A microscope's field iris stands upright in the base and is worked by a thumbwheel beside it. One bracket holds both.

Datum in mm: top of the floor plate z 0, optical axis x 0, y 0, rear +y.
- Light passes forward along x 0, z 37.
- Iris: 36 in diameter, opening to 22, its back at y 28 and glued to the bracket.
- Its gear has 66 teeth of module 1 and turns in front of it, down to z 3.
- The thumbwheel has 38 teeth and meshes at the same height, to the right. It turns on a 4 mm shoulder screw with 4 mm of M3 thread.
- Floor plate: 2 thick, 4.5 holes at (0, 48) and (40, 48), reached from below.
- The base's side wall is at x 64.
- A finger loads the wheel with up to 10 N.
- Volume: 400 a year.

Gear and thumbwheel mesh properly only at the right distance, (66 + 38) / 2 = 52 mm. One flat plate with both places cut by the same laser gives that distance, and a single bend gives it a foot. The iris is glued to the flat face and the hole doesn't seat it, so a stepped plug, 24 mm in the plate and 22 mm in the open iris, must centre it until the glue has set.

The foot points to the rear. The gear comes down to 3 mm above the floor, so a 4 mm foot in front would foul it.

I use DD11 steel, 4 mm thick, pickled and zinc plated; DC01 is normally rolled only up to 3 mm. The threads decide the thickness. The wheel's M3 screw gets its full 4 mm, and the M4 screws get nearly six turns in the foot. Strength asks for less: 10 N at 37 mm height gives 10 × 37 / (78 × 4² / 6) = 1.8 MPa in the upright.

The plate is 78 mm wide and ends at x 58. That leaves 6 mm of steel beyond the wheel's screw axis and 6 mm to the side wall. A 24 mm hole lets the fully open 22 mm iris pass all its light.

The model, in OpenSCAD:

```openscad
// Iris bracket.

$fn = 96;

FLOOR = 5;
BEAM = 42;  // height of the light's path above the table; the floor plate's top, z 0 here, is FLOOR above it
FIELD_IRIS = 28;
THUMBWHEEL_X = 52;
BRACKET_SCREWS = [[0, 48], [40, 48]];

y = FIELD_IRIS;
z = BEAM - FLOOR;
wall = 4;
bend = 8;  // outer radius of the bend
eps = 0.01;

function arc(centre, r, from, to, steps = $fn / 4) =
    [for (k = [0:steps])
        let (a = from + (to - from) * k / steps)
        centre + r * [cos(a), sin(a)]];

// The L section, as (y, z)
module profile() {
    centre = [y + bend, bend];
    polygon(concat(
        arc(centre, bend, 180, 270),
        [[y + 28, 0], [y + 28, wall]],
        arc(centre, bend - wall, 270, 180),
        [[y + wall, z + 20], [y, z + 20]]
    ));
}

// A hole through the upright wall
module wall_hole(d, x) {
    translate([x, y - eps, z])
        rotate([-90, 0, 0])
            cylinder(d = d, h = wall + 2 * eps);
}

difference() {
    translate([-20, 0, 0])
        rotate([90, 0, 90])
            linear_extrude(78)
                profile();

    wall_hole(24, 0);
    wall_hole(3, THUMBWHEEL_X);

    for (p = BRACKET_SCREWS)
        translate([p[0], p[1], -eps])
            cylinder(d = 4, h = wall + 2 * eps);
}
```
